A motor relay's base hangs on a 35 mm top-hat rail by fixed hooks at the top. Your part is the sliding latch at the bottom. It must snap on when the base is pushed home, and let go when a screwdriver pulls it with at most 30 N.

Datum: the rail recess's lower end wall and its floor. The sole is 4.5 mm below the floor.
- Rail lip: 1 mm thick. Hold it from 1.3 mm below the floor, reaching 2 mm into the recess.
- Guide: a channel from the end wall to the base's outer face, 17.6 mm away; 16.4 x 1.9 mm at its narrowest. The latch enters from the recess.
- Nose room: 8.6 mm wide, open to the sole, 4.5 mm long.
- Spring room: a pocket 4 mm wide and 4.3 mm deep, open to the sole, from 4 to 15.1 mm past the end wall.
- Spring: 3.6 mm outside, 2.6 inside, 9 long at rest, fixed end at 15.1; 5 N at rest, 12 N after 2.5 mm travel.

It may stand 15 mm out of the base. -20 to 55 °C. Yearly need: 200,000.

One flat part does the catching, the guiding and the pulling. It is injection moulded in PA6-GF30 V0, stiff enough for the screwdriver and still able to snap into the base.

- **Nose.** It is 8 mm wide and reaches 2 mm into the recess. The recess is 35.4 mm long, so a 35 mm rail hung on the fixed hooks is held by 35 - 35.4 + 2 = 1.6 mm. The ramp lets the rail push the nose back by up to 2 mm, within the 2.5 mm travel. Its rear face then stops against the end of its room.
- **Slot.** One slot, 4.4 x 18.3 mm, holds the spring on a spigot and leaves 6.8 mm open outside the base for the screwdriver. The bar closing it is 2.2 x 1.65 mm. At 30 N it sees (30 x 4.4 / 4) / (1.65 x 2.2² / 6) = 25 MPa.
- **Side arms.** The spring would push the latch out into the recess. Two barbed arms snap past the channel and rest on the base's outer face. They bend about 0.8 mm going in: 1.5 x 1.3 x 0.8 / 12.6² = 1% strain.

The model, in build123d:

```python
"""Rail latch, placed as in the base: z = 0 is the sole, and the rail recess's floor is at z = 4.5.

The recess's lower end wall is at y = 26.4; y grows toward the base's outer face.
"""

from math import atan2, degrees, hypot
from build123d import *

SIDES = (1, -1)
BASE_BACK = 44
RAIL_Y, RAIL_WIDTH, RAIL_FLOOR, RAIL_SLOT, RAIL_GRIP = -9, 35.4, 4.5, 1.3, 2  # IEC 60715 top hat 35
RAIL_END = RAIL_Y + RAIL_WIDTH
LATCH_SEATS = (32.5, 41.5)


def poly(*corners):
    """A closed outline; a third number is that corner's radius."""
    with BuildSketch() as sketch:
        with BuildLine():
            Polyline([c[:2] for c in corners], close=True)
        make_face()
        for u, v, radius in (c for c in corners if len(c) == 3 and c[2]):
            fillet(sketch.vertices().sort_by_distance((u, v))[0], radius)
    return sketch.face()


def rect(u0, u1, v0, v1, radius=0):
    return poly((u0, v0, radius), (u1, v0, radius), (u1, v1, radius), (u0, v1, radius))


def arm(a, b, width):
    """A bar with round ends between two centres."""
    du, dv = b[0] - a[0], b[1] - a[1]
    with BuildSketch() as sketch:
        with Locations((a[0] + du / 2, a[1] + dv / 2)):
            SlotCenterToCenter(hypot(du, dv), width, rotation=degrees(atan2(dv, du)))
    return sketch.face()


def pad(axis, start, end, outline, taper=0, within=None, mode=Mode.ADD):
    """Extrudes an outline, given in the other two axes; taper narrows it toward its end."""
    plane = {"x": Plane.YZ.offset(start), "y": Plane.XZ.offset(-start), "z": Plane.XY.offset(start)}[axis]
    way = Vector(*[(end - start) * (axis == name) for name in "xyz"])
    with BuildPart(mode=Mode.PRIVATE) as feature:
        with BuildSketch(plane):
            add(outline)
        extrude(amount=way.length, dir=way.normalized())
        if taper:
            walls = [f for f in feature.faces() if abs(f.normal_at().dot(way)) < 1e-6]
            draft(walls, Plane(plane.origin, z_dir=way), taper)
        if within:
            add(within, mode=Mode.INTERSECT)
    if mode != Mode.PRIVATE:
        add(feature.part, mode=mode)
    return feature.part


def cut(axis, start, end, outline, taper=0, within=None):
    pad(axis, start, end, outline, taper, within, Mode.SUBTRACT)


top, under, tip = RAIL_FLOOR - RAIL_SLOT, 1.55, RAIL_END - RAIL_GRIP
with BuildPart() as latch:
    pad("x", -4, 4, poly((tip, top), (tip, top - 0.5), (tip + 2, 0.3), (RAIL_END + 2, 0.3), (RAIL_END + 2, top)))
    pad("z", under, top, poly((-4, RAIL_END), (4, RAIL_END), (4, 53, 2), (-4, 53, 2)))
    pad("z", under, top, rect(-5.6, 5.6, RAIL_END + 0.2, BASE_BACK))
    pad("z", under, top, rect(-8, 8, RAIL_END + 0.2, RAIL_END + 5))
    cut("z", under, top, rect(-2.2, 2.2, LATCH_SEATS[0], 50.8, 0.3))
    pad("z", under, top, arm((0, LATCH_SEATS[0] - 1), (0, LATCH_SEATS[0] + 0.7), 1.6))  # spigot for the spring
    for s in SIDES:
        pad("z", under, top, poly(*[(s * x, BASE_BACK + y) for x, y in ((6.7, -14), (8, -14), (8, 0), (9, 0), (9, 0.4), (7.8, 2.5), (6.7, 2.5))]))

result = latch.part
```
